Each free wheel of a small toy car turns on its own pin, carried at one end only, by a nylon arm.

Zero is the arm's outer face. Inward, the arm offers a hole 1.42 across and 5.8 deep, with a 0.3 lead-in that opens to 1.72; a rotor shaft lies behind it, so the hole can't go deeper. Outward comes the wheel, 5.2 wide. Its plastic bore is 2.35 across and 3.6 long, starting at the wheel's inner face, and ends in a recess 3.7 across and 1.0 deep, in a hub whose face lies 0.6 inside the wheel's outer face. The wheel needs 0.5 of end play, and nothing may stand out past its outer face.

A hand leaning on the car puts 12.5 N on the wheel's middle, up to 3.1 from the arm. Landings hit harder for an instant. The pin must never work loose, since it is a small part. 400,000 a year.

At this number a steel pin is cold headed: almost no waste, and the forming hardens the soft C10C wire.

The journal is 2.2 mm across, 0.15 under the wheel's bore, and 4.1 mm long, which is the bore plus 0.5 mm of play. The play is set by the pin's shoulder stopping on the arm, not by the worker's press. A domed head, 3.4 mm across and 1.0 high, keeps the wheel on and stays at least 0.1 mm inside the wheel's outer face.

The shank is 1.5 mm across, 0.08 tight in the nylon, and 5.6 mm long, just short of the hole's floor. A knurl and two grooves are rolled into it. The nylon creeps into the grooves and helps to hold the pin, but its hole is only 0.04 mm a side under the shank, so the lip that it forms is about as shallow. That the pin can't be pulled out is still to be shown: the wheel is to be pulled with 90 N, as in Europe's toy tests, on arms that have stood for some weeks, since the nylon's grip slackens.

The first groove, 1.25 mm across and 1.4 mm in, is the weakest section. If the nylon gives no support up to there, its far end sees 12.5 x 5.1 = 64 N mm, about 330 MPa, which work-hardened steel bears. Hard landings are to be tested. Blackening guards against rust.

The part in build123d (millimetres):

```python
"""Axle pin."""

import functools
from build123d import *

WHEEL_W = 5.2
PIN_SEAT = -1.6
END_PLAY = 0.5  # the axle pin's shoulder stops on the arm and leaves the wheel this much
JOURNAL_D, JOURNAL_L, PIN_HEAD, PIN_HEAD_H = 2.2, WHEEL_W + PIN_SEAT + END_PLAY, 3.4, 1.0
PIN_D = 1.5
PIN_L = 5.6
PIN_GROOVES, PIN_GROOVE_D, PIN_GROOVE_W = (1.4, 3.2), 1.25, 0.6  # from the shoulder; the nylon closes into them


@functools.cache
def make_axle_pin():
    """The head's underside lies at z = 0. The wheel turns on the journal; the knurled, grooved shank is pressed in up to the shoulder."""
    tip = -JOURNAL_L - PIN_L
    with BuildPart() as axle:
        with BuildSketch(Plane.XZ):
            with BuildLine():
                Polyline((0, PIN_HEAD_H), (0, tip), (PIN_D / 2 - 0.2, tip), (PIN_D / 2, tip + 0.4), (PIN_D / 2, -JOURNAL_L), (JOURNAL_D / 2, -JOURNAL_L), (JOURNAL_D / 2, 0),
                         (PIN_HEAD / 2, 0), (PIN_HEAD / 2, 0.45))
                TangentArc((0, PIN_HEAD_H), (PIN_HEAD / 2, 0.45), tangent=(1, 0))
            make_face()
            with Locations(*[(PIN_GROOVE_D / 2, -JOURNAL_L - z) for z in PIN_GROOVES]):
                Rectangle(1, PIN_GROOVE_W, align=(Align.MIN, Align.MAX), mode=Mode.SUBTRACT)
        revolve(axis=Axis.Z)
    return axle.part


result = make_axle_pin()
```
